Datum: the wrist's axis, on the hand's middle line; forward is toward the fingers, + is toward the thumb.

- Job: skin-side layer of a 5 mm pad on the back of the hand. The pad carries a 54 x 49 mm electronics case, centred 48 mm forward.
- The hand's back is flat to 16 mm either side, then curves away at 60 mm radius.
- Knuckles (across / forward): 28 / 84, 8.5 / 84, -10.5 / 78, -27 / 69 mm. A 6 mm elastic from each finger is sewn to this layer 15 to 20 mm behind its knuckle.
- Wires are tied to the pad's edge 5 to 7 mm ahead of the first three knuckles.
- An adhesive gel sheet covers its skin side from 31.5 to 61 mm forward, up to 27 mm either side. From +6 mm across, its front edge slants back to 45 mm forward at -27 mm, clear of the elastics.
- A forearm pad ends 16 mm behind the axis. Edge tape adds a 3.1 mm roll to both pads, centred 25.4 mm above the axis. The wrist bends back 70°.
- Sweat, washing. 20 a year.

The rear edge is set by the wrist. At 26 mm forward, a 70° backward bend brings the two edge rolls to 7.8 mm between centres, which leaves 1.6 mm between them.

The front edge follows the slanted row of knuckles, 9 to 11 mm ahead of each. That puts the wire ties on the edge and leaves cloth over all four elastic seams. At its widest the layer reaches 41 mm toward the thumb and 44 mm the other way, round the curve of the hand.

It is 1 mm fabric, laser-cut flat. The hand curves in one direction only, so the flat pattern lies on it without darts. A new wearer needs just a new outline. All corners have an 8 mm radius, so that the edge tape can be sewn round in one run. There are no holes, because the gel needs an unbroken face.

The model, in FreeCAD:

```python
"""Hand pad lining, as worn.

X points to the thumb, Y out of the back of the hand, Z toward the fingers. The wrist's axis lies at y = -6, z = 83.
"""

import FreeCAD as App
import Part
from FreeCAD import Vector
import math

PAD_Y, PAD_FLAT, PAD_R = 16.9, 16, 60
LINING_T = 1
HAND_PAD_Z = 109        # it clears the arm pad with the wrist bent right back
HAND_PAD = ((-37, HAND_PAD_Z), (35, HAND_PAD_Z), (39, 136), (42, 176), (2, 177), (-23, 166), (-44, 152), (-42, 122))
PAD_CORNER, PAD_STATIONS = 8, 6
RIM_STEPS = 30


def pad_turn(u, height):
    """The pad's turn about Z at u across its flat pattern, at a height over its inner face."""
    return math.copysign(max(abs(u) - PAD_FLAT, 0), u) / (PAD_R + height)


def pad_path(height, half=50):
    """The pad's section at a height over its inner face, from the thumb side."""
    points = []
    for u in (half, (half + PAD_FLAT) / 2, PAD_FLAT, -PAD_FLAT, -(half + PAD_FLAT) / 2, -half):
        turn = pad_turn(u, height)
        centre = Vector(max(-PAD_FLAT, min(PAD_FLAT, u)), PAD_Y - PAD_R, 0)
        points.append(centre + Vector(math.sin(turn), math.cos(turn), 0) * (PAD_R + height))
    return [Part.Arc(*points[:3]).toShape(), Part.LineSegment(points[2], points[3]).toShape(), Part.Arc(*points[3:]).toShape()]


def pad_pattern(outline):
    """Points along each side and corner of the flat pattern; sides are split where the pad starts to curve."""
    corners = [Vector(u, 0, z) for u, z in outline]
    arcs = []
    for i, corner in enumerate(corners):
        back = (corners[i - 1] - corner).normalize()
        ahead = (corners[(i + 1) % len(corners)] - corner).normalize()
        half = back.getAngle(ahead) / 2
        reach = PAD_CORNER / math.tan(half)
        inward = (back + ahead).normalize()
        arcs.append((corner + back * reach, corner + inward * (PAD_CORNER / math.sin(half) - PAD_CORNER), corner + ahead * reach))

    runs = []
    for i, arc in enumerate(arcs):
        runs.append(Part.Arc(*arc).toShape().discretize(PAD_STATIONS + 1))
        j = (i + 1) % len(arcs)
        start, end = arc[2], arcs[j][0]
        if outline[i][1] == outline[j][1]:
            runs.append([start, end])       # a level side stays in one plane
            continue
        stops = [start]
        for u in sorted((PAD_FLAT, -PAD_FLAT), key=lambda u: abs(u - start.x)):
            if (start.x - u) * (end.x - u) < 0:
                stops.append(start + (end - start) * ((u - start.x) / (end.x - start.x)))
        stops.append(end)
        for a, b in zip(stops, stops[1:]):
            runs.append([a + (b - a) * (k / PAD_STATIONS) for k in range(PAD_STATIONS + 1)])
    return runs


def pad_rim(run):
    """Points along the rim of the pad's inner face, seen along Y."""
    points = []
    for p in run:
        flat = max(-PAD_FLAT, min(PAD_FLAT, p.x))
        points.append(Vector(flat + PAD_R * math.sin(pad_turn(p.x, LINING_T / 2)), 0, p.z))
    if len(points) == 2:
        return points
    curve = Part.BSplineCurve()
    curve.interpolate(points)
    first, last = curve.FirstParameter, curve.LastParameter
    return [curve.value(first + (last - first) * k / RIM_STEPS) for k in range(RIM_STEPS + 1)]


def project(point, y):
    """Where the line square to the pad at a point of its inner rim meets the plane at y."""
    flat = max(-PAD_FLAT, min(PAD_FLAT, point.x))
    turn = math.asin((point.x - flat) / PAD_R)
    return Vector(flat + (y - PAD_Y + PAD_R) * math.tan(turn), y, point.z)


def rim_edge(points):
    if len(points) == 2:
        return Part.LineSegment(points[0], points[1]).toShape()
    # even parameters keep the walls' rulings square to the pad
    curve = Part.BSplineCurve()
    curve.interpolate(Points=points, Parameters=[float(k) for k in range(len(points))])
    return curve.toShape()


# the rim's walls stand square to the pad, between a plane under it and one over it
below, above = 5, 20
lower, upper, walls = [], [], []
for run in pad_pattern(HAND_PAD):
    rim = pad_rim(run)
    low = [project(p, below) for p in rim]
    high = [project(p, above) for p in rim]
    lower.append(rim_edge(low))
    upper.append(rim_edge(high))
    if len(rim) == 2:
        walls.append(Part.Face(Part.makePolygon([low[0], low[1], high[1], high[0], low[0]])))
    else:
        walls.append(Part.makeRuledSurface(lower[-1], upper[-1]))
caps = [Part.Face(Part.Wire(lower)), Part.Face(Part.Wire(upper))]
shadow = Part.makeSolid(Part.makeShell(walls + caps))

# the bent sheet, larger than the lining all round
inner, outer = pad_path(0), pad_path(LINING_T)
ends = [Part.LineSegment(inner[k].Vertexes[v].Point, outer[k].Vertexes[v].Point).toShape() for k, v in ((2, -1), (0, 0))]
section = Part.Face(Part.Wire(inner + [ends[0]] + outer[::-1] + [ends[1]]))
section.translate(Vector(0, 0, HAND_PAD_Z - 10))
layer = section.extrude(Vector(0, 0, 100))

result = layer.common(shadow)
Part.show(result)
```
